A table-mounted arm support has a lowest swing link, 22 mm wide, that must be kept from turning full circle, though it should keep at least 300 degrees; the post that stops it stands on a flat plate, 44.8 mm from the link's pivot, and an M4 countersunk screw comes up through the plate and 8 mm into it. The link's edge passes between 11 and 27 mm above the plate, and a hand may push with 50 N at the link's far joint, 88 mm from the pivot. On that joint a second link of the same size turns freely, 30 to 46 mm above the plate, and it can swing back over the post. The post also stores the set's 3 mm hex key, upright by its 27 mm leg, indoors, and 100 are needed a year.

The push reaches the post as 50 x 88 / 40.6 = 108 N. At the link's upper edge, 27 mm up, that bends the foot with 2.9 Nm. A 16 mm bar with the screw's and the key's holes in it sees about 8 MPa there, which 6061-T6 bears easily, and it still leaves the link about 310 degrees of swing. An 8 mm bar would bear the push too, at about 60 MPa, but it has no room for the key beside the screw.

It is a turned piece, 28 mm tall, so the link meets it along its full depth, and the second link passes 2 mm above it. The foot is tapped M4, 10 mm deep. Beside the thread, 5 mm off centre, a 3.7 mm hole runs right through and takes the key, which measures 3.46 mm over its corners. Between the hole and the thread 1.15 mm stays solid, and as much outside the hole. From 18 mm up, a milled slot 4 mm wide opens the hole to the outside, for the key's bend and its other leg. Both ends are chamfered, and the post is anodised black.

The second link sets the height of both post and key. A 34 mm post would stand 4 mm in its way, and a key 18 mm deep in that post's top would reach 34 - 18 + 27 = 43 mm, which is 13 mm too high. Even standing right on the end of the screw's 11.4 mm deep hole, the key would reach 38 mm. Beside the screw it stands on the plate and reaches 27 mm, or 28.7 mm if its leg is measured to the middle of the bend, which still passes 1.3 mm below the second link. The slot has to face away from the lowest link's pivot, so that the key's other leg lies clear of that link at both ends of its swing; the post is turned that way before its screw is tightened.

The part in build123d (millimetres):

```python
"""Stop post."""

from build123d import *

PITCH = {2: 0.4, 2.5: 0.45, 3: 0.5, 4: 0.7, 5: 0.8, 6: 1, 8: 1.25}
STOP_D = 16
STOP_H = 28  # the second link passes at 30
KEY_BORE = 3.7
KEY_X = 5  # beside the screw, so that the key stands on the plate
KEY_SLOT = (4, 18)  # width and floor; it faces away from the link's pivot
Z = Vector(0, 0, 1)
CUT = Mode.SUBTRACT


def polygon(corners):
    """A polygon through (x, y) or (x, y, corner radius)."""
    with BuildSketch() as sketch:
        Polygon(*[c[:2] for c in corners], align=None)
        for x, y, *r in corners:
            if r and r[0]:
                fillet(sketch.vertices().sort_by_distance((x, y, 0))[0], r[0])
    return sketch.sketch


def boss(d, at, way, length, mode=Mode.ADD):
    add(Solid.make_cylinder(d / 2, length, Plane(at, z_dir=way)), mode=mode)


def hole(d, at, way, depth):
    boss(d, at, way, depth, CUT)


def tapped(d, at, way, depth):
    """A blind thread, with its core drilled two pitches deeper."""
    hole(d, at, way, depth)
    hole(d - PITCH[d], at, way, depth + 2 * PITCH[d])


def spin(profile, mode=Mode.ADD):
    """Revolves (radius, z) about the z axis."""
    revolve(Plane.XZ.location * polygon(profile), Axis.Z, mode=mode)


STOP_POST = [(0, 0), (STOP_D / 2 - 0.3, 0), (STOP_D / 2, 0.3), (STOP_D / 2, STOP_H - 0.5), (STOP_D / 2 - 0.5, STOP_H), (0, STOP_H)]

with BuildPart() as part:
    spin(STOP_POST)
    tapped(4, (0, 0, 0), Z, 10)
    hole(KEY_BORE, (KEY_X, 0, STOP_H), -Z, STOP_H)
    w, floor = KEY_SLOT
    slot = polygon([(KEY_X - w / 2, -w / 2, 0.48 * w), (STOP_D, -w / 2), (STOP_D, w / 2), (KEY_X - w / 2, w / 2, 0.48 * w)])
    extrude(Pos(0, 0, floor) * slot, STOP_H - floor, dir=Z, mode=CUT)  # for the key's bend and its other leg

result = part.part
```
